We need the outline and holes of a circuit board that is also the chassis of a 260 g robot car, 20,000 a year. From the car's middle, x forward and y left, M2 screws for the motors stand at x ±49.5 ±9, y ±29.2, and their 1.1 mm locating pegs at x ±49.5 ±6.7, y ±23. The body's 2.6 mm screws are at ±65.7, ±30. Motor plugs 4 x 2.6 mm come up at (63, ±8.5) and (-64.3, ±22.8).

The body leaves x -79.4 to 86 and y ±39, but trim plugs fill its corners beyond (76, ±30) and (-74, ±28.6). An 18 mm wide radio module is centred at x 4.1 with its end at y 33; its last 6 mm is antenna and wants no board under or beside it. A test clip takes a 9 mm tongue at x 19.5 on the right edge. A hand can put 30 N between the axles, 99 mm apart.

The circuit needs a board anyway, so 1.6 mm FR4 serves as the frame too. It is routed to 159.4 x 66 mm, with slanted corners that stay clear of the trim's plugs.

On the left a notch 6 mm deep runs from x -20 to 37.2. It frees the antenna, with at least 15 mm open on each side of the module; its front end has a slanted nick. On the right, two 1.6 mm slots, 9.5 mm deep, free the test tongue. They leave 50.5 mm of width, where 30 × 99 / 4 = 740 N mm gives under 35 MPa, low for FR4.

Holes are 2.2 mm for the M2 screws, 2.8 mm for the body's screws and 1.2 mm for the pegs, so the pegs place the motors and the screws only clamp. The lead openings are 5 mm square, so a plug passes with its leads attached. The outline's corners are rounded to 1 mm.

The model, in FreeCAD:

```python
"""Main board."""

import FreeCAD as App
import Part
from FreeCAD import Vector

SIDES = (1, -1)  # left, right
WHEELBASE = 99
AXLE_X = WHEELBASE / 2
BOLT_SPAN = 18
BOLT_Y = 29.2
BOLT_HOLE = 2.2
PEG_X = 6.7
PEG_Y = 23
PEG_HOLE = 1.2
BOARD_T, BOARD_Y, BOARD_FRONT, BOARD_REAR = 1.6, 33, 80.3, -79.1
BOARD_FRONT_CUT = [(BOARD_FRONT, 17.5), (69, BOARD_Y)]
BOARD_REAR_CUT = [(-68, BOARD_Y), (BOARD_REAR, 22)]
NOTCH_Y, NOTCH_FRONT, NOTCH_REAR = 27, 37.2, -20
RESET_NICK = [(NOTCH_FRONT, NOTCH_Y), (29.8, 21.4), (26, NOTCH_Y)]
TONGUE_X, TONGUE_W, TONGUE_SLOT, TONGUE_L = 19.5, 9, 1.6, 9.5
SCREW_X = 65.7
SCREW_Y = 30
SCREW_HOLE = 2.8
LEAD_HOLE, FRONT_LEAD_HOLE, REAR_LEAD_HOLE = 5, (63, 8.5), (-64.3, 22.8)
WHEELS = {"front left": (1, 1), "front right": (1, -1), "rear right": (-1, -1), "rear left": (-1, 1)}


def both_sides(half):
    """A whole outline from the corners of its left half, listed from the front."""
    return half + [(x, -y) for x, y in reversed(half)]


BOARD_BLANK = both_sides(BOARD_FRONT_CUT + BOARD_REAR_CUT)
BOLTS = [(end * AXLE_X + k * BOLT_SPAN / 2, side * BOLT_Y) for end, side in WHEELS.values() for k in SIDES]
PEGS = [(end * AXLE_X + k * PEG_X, side * PEG_Y) for end, side in WHEELS.values() for k in SIDES]
SCREWS = [(end * SCREW_X, side * SCREW_Y) for end, side in WHEELS.values()]
LEAD_HOLES = [(x, side * y) for x, y in (FRONT_LEAD_HOLE, REAR_LEAD_HOLE) for side in SIDES]


def round_corners(plate, radius):
    """The plate with all its upright edges rounded."""
    return plate.makeFillet(radius, [e for e in plate.Edges if e.BoundBox.ZLength > BOARD_T / 2])


def tongue_slot(x):
    """A round-ended slot that runs in from the right edge of the board."""
    r = TONGUE_SLOT / 2
    outer, inner = -BOARD_Y - TONGUE_L, -BOARD_Y + TONGUE_L - r
    a, b = Vector(x - r, outer, 0), Vector(x + r, outer, 0)
    c, d = Vector(x + r, inner, 0), Vector(x - r, inner, 0)
    wire = Part.Wire([
        Part.LineSegment(a, b).toShape(),
        Part.LineSegment(b, c).toShape(),
        Part.Arc(c, Vector(x, inner + r, 0), d).toShape(),
        Part.LineSegment(d, a).toShape(),
    ])
    return Part.Face(wire).extrude(Vector(0, 0, BOARD_T))


def lead_hole(x, y):
    """A square hole with rounded corners."""
    corner = Vector(x - LEAD_HOLE / 2, y - LEAD_HOLE / 2, 0)
    return round_corners(Part.makeBox(LEAD_HOLE, LEAD_HOLE, BOARD_T, corner), 0.6)


def routed_board():
    """The routed board with its openings, without the drilled holes."""
    notch = [(NOTCH_FRONT, BOARD_Y), *RESET_NICK, (NOTCH_REAR, NOTCH_Y), (NOTCH_REAR, BOARD_Y)]
    points = [Vector(x, y, 0) for x, y in BOARD_BLANK[:2] + notch + BOARD_BLANK[2:]]
    outline = Part.Face(Part.makePolygon(points + points[:1]))
    plate = round_corners(outline.extrude(Vector(0, 0, BOARD_T)), 1)
    openings = [tongue_slot(TONGUE_X + s * (TONGUE_W + TONGUE_SLOT) / 2) for s in SIDES]
    openings += [lead_hole(x, y) for x, y in LEAD_HOLES]
    return plate.cut(openings)


holes = []
for places, diameter in ((BOLTS, BOLT_HOLE), (PEGS, PEG_HOLE), (SCREWS, SCREW_HOLE)):
    holes += [Part.makeCylinder(diameter / 2, BOARD_T + 2, Vector(x, y, -1)) for x, y in places]

result = routed_board().cut(holes)
Part.show(result)
```
